Each return spring in a brake master cylinder is held at a set length by a headed stem and this part, which catches the head. Distances are from the face it seats on.

- The seat is a recess 17.5 mm across.
- The spring, 16.5 mm outside and 12.9 mm inside, presses this part onto its seat with up to 155 N.
- The stem has a 4 mm shank and a 7 mm head, 2 mm thick, its edge rounded 0.3 mm. The head's underside must be caught 22 mm from the seat, against 83 N.
- As the spring closes, the head travels 18 mm toward the seat. In one of the cylinder's two circuits it starts 1 mm nearer the seat, at 21 mm.
- At full stroke a washer in the facing pocket comes to 25 mm from the seat.
- The stem is pushed home by its head with this part already in place.
- Brake fluid must pass in and out freely.
- 600,000 are needed each year.

A flanged cup does the whole job: the spring holds the flange down and the cup's end catches the head. At 600,000 a year it is deep drawn from 0.76 mm DC01 steel, then pierced.

The flange is 17 mm across, under the full width of the spring. The tube's 9.3 mm bore clears the 7 mm head and leaves room for the tool that presses the stem. Outside it measures 10.8 mm, about 1 mm clear of the coils all round.

The length is 22.76 mm, so the inner face of the end lies at 22 mm. A 4.3 mm hole there passes the shank. The 1.4 mm inside bends suit drawing, and still leave a flat 6.5 mm across for the head's 6.4 mm flat. Two 3 mm side holes let fluid out as the head moves down the tube.

The model, in FreeCAD:

```python
"""Spring sleeve."""

import math

import FreeCAD as App
import Part
from FreeCAD import Vector

STROKE = 18  # of each circuit
CAGE_SLACK = 1  # in one of the two circuits the head starts this much nearer the seat
HEAD_H = 2
STEM_SPARE = 1
HEAD_AT = STROKE + CAGE_SLACK + STEM_SPARE + HEAD_H
SLEEVE_T, SLEEVE_BORE, SLEEVE_BEND, SLEEVE_PORT, DISC_D, DISC_HOLE = 0.76, 9.3, 1.4, 3, 17, 4.3
SLEEVE_L = HEAD_AT + SLEEVE_T

r, t, bend = SLEEVE_BORE / 2, SLEEVE_T, SLEEVE_BEND


def line(x1, z1, x2, z2):
    return Part.LineSegment(Vector(x1, 0, z1), Vector(x2, 0, z2)).toShape()


def arc(start, centre, radius, angle, end):
    """Arc in the XZ plane, its middle at the angle seen from the centre."""
    a = math.radians(angle)
    middle = Vector(centre[0] + radius * math.cos(a), 0, centre[1] + radius * math.sin(a))
    return Part.Arc(Vector(start[0], 0, start[1]), middle, Vector(end[0], 0, end[1])).toShape()


low = (r + t + bend, t + bend)  # centre of the bends at the disc
high = (r - bend, SLEEVE_L - t - bend)  # centre of the bends at the closed end
profile = Part.Wire([
    line(DISC_D / 2, 0, DISC_D / 2, t),
    line(DISC_D / 2, t, low[0], t),
    arc((low[0], t), low, bend, 225, (r + t, low[1])),
    line(r + t, low[1], r + t, high[1]),
    arc((r + t, high[1]), high, bend + t, 45, (high[0], SLEEVE_L)),
    line(high[0], SLEEVE_L, DISC_HOLE / 2, SLEEVE_L),
    line(DISC_HOLE / 2, SLEEVE_L, DISC_HOLE / 2, SLEEVE_L - t),
    line(DISC_HOLE / 2, SLEEVE_L - t, high[0], SLEEVE_L - t),
    arc((high[0], SLEEVE_L - t), high, bend, 45, (r, high[1])),
    line(r, high[1], r, low[1]),
    arc((r, low[1]), low, bend + t, 225, (low[0], 0)),
    line(low[0], 0, DISC_D / 2, 0),
])
sleeve = Part.Face(profile).revolve(Vector(0, 0, 0), Vector(0, 0, 1), 360)
port = Part.makeCylinder(
    SLEEVE_PORT / 2, DISC_D, Vector(-DISC_D / 2, 0, SLEEVE_L / 4), Vector(1, 0, 0)
)

result = sleeve.cut(port)
Part.show(result)
```
